Design the sliding piece that takes up slack in an 08B roller chain. The chain runs level between two equal 19-tooth sprockets 412 mm apart, at up to 0.25 m/s either way, and is 17 mm wide over its pins. The piece presses on the upper run 110 mm from one sprocket's axis, starting at light contact and moved down by up to 45 mm as the chain wears. Two M8 bolts, level and 36 mm apart, clamp it to an upright plate through steel sleeves 15.8 mm outside and 25 mm long. At light contact the bolts' axes lie 20 mm above the top of the chain, and slots in the plate let them down from there. The chain pushes back with up to 3.2 kN for seconds. Expect chain oil, damp and -25 °C; 800 a year.

Acetal slides on steel with little oil, takes up hardly any water and stays usable in frost. At 800 a year it is milled from plate; a mould would not pay.

The thickness is 25 mm, so the sleeves lie flush and carry the bolts' preload past the plastic. It also covers the 17 mm chain with 4 mm to spare on each side. The two bores are 16 mm.

The underside is an arc, 8 mm deep over the 80 mm length, which is a radius of 104 mm. At full travel the chain leaves toward the nearer sprocket at about 33°, steeper than the arc's end, so it runs off over the corner there. The outline's corners are therefore rounded to 4 mm. Between bores and chain at least 10 mm of plastic remains to wear.

The model, in build123d:

```python
"""Tensioner shoe. Bears on the chain's upper run"""

from build123d import *

SHOE_T = 25
SHOE_L = 80
SHOE_UP = 20
SHOE_HOLES = 36
SHOE_BORE = 16

with BuildPart() as shoe:
    with BuildSketch() as flat:
        with BuildLine():
            Polyline((SHOE_L / 2, 8 - SHOE_UP), (SHOE_L / 2, 24), (-SHOE_L / 2, 24), (-SHOE_L / 2, 8 - SHOE_UP))
            ThreePointArc((-SHOE_L / 2, 8 - SHOE_UP), (0, -SHOE_UP), (SHOE_L / 2, 8 - SHOE_UP))
        make_face()
        fillet(flat.vertices(), 4)
        with GridLocations(SHOE_HOLES, 0, 2, 1):
            Circle(SHOE_BORE / 2, mode=Mode.SUBTRACT)
    extrude(amount=SHOE_T)

result = shoe.part
```
